Design the contact for a 12 kV vacuum interrupter. Two identical ones face each other on one axis, each on the end of a copper stem.

The stem's end is 22 mm across and has a central socket 8 mm in diameter and 2 mm deep. The two stem ends stand 14 mm apart when open, and the contacts must then be 4 mm apart. A metal shield with a 39 mm bore surrounds them; keep at least 6 mm from it. The contacts meet face to face with 150 N, carry 400 A and must break 4 kA without welding. The finished interrupter is sealed in a vacuum furnace, so nothing may give off gas later. Open, the gap sees 75 kV impulses. The yearly need is 2,400.

Plain copper would weld when it breaks 4 kA. Copper-chromium still conducts well, and its welds break easily. It is pressed from powder and sintered under vacuum, which also drives out gas. Pressing suits a shape that only steps along its axis.

The thickness follows from the stems: (14 - 4)/2 = 5 mm. A diameter of 25 mm covers the 22 mm stem and leaves (39 - 25)/2 = 7 mm to the shield. The face is flat, for a plain butt contact. Its rim is rounded to 2 mm, because a sharp edge would concentrate the field across the open gap. A punch for this rounding would end in a feather edge, so the rim is pressed square and turned after sintering, dry, so that no oil gets into the pores.

On the back a spigot centres the contact on its stem in the furnace. It is 7.9 mm across and 1.9 mm long, a little smaller than the socket each way, so the contact seats on its broad face and not on the spigot's end.

The model, in OpenSCAD:

```openscad
// Contact. A butt contact; the spigot centres it on its stem in the furnace.

$fn = 96;

CONTACT_T = 5;
CONTACT_D = 25;
SPIGOT = [8, 2];    // diameter, depth
EDGE_R = 2;

r = SPIGOT[0] / 2 - 0.05;
deep = SPIGOT[1] - 0.1;

// Points of a quarter arc about c, from +x round to +y.
function arc(c, radius, steps = $fn / 4) =
    [for (i = [0 : steps]) c + radius * [cos(90 * i / steps), sin(90 * i / steps)]];

rotate_extrude()
    polygon(concat(
        [[0, -deep], [r, -deep], [r, 0], [CONTACT_D / 2, 0]],
        arc([CONTACT_D / 2 - EDGE_R, CONTACT_T - EDGE_R], EDGE_R),
        [[0, CONTACT_T]]
    ));
```
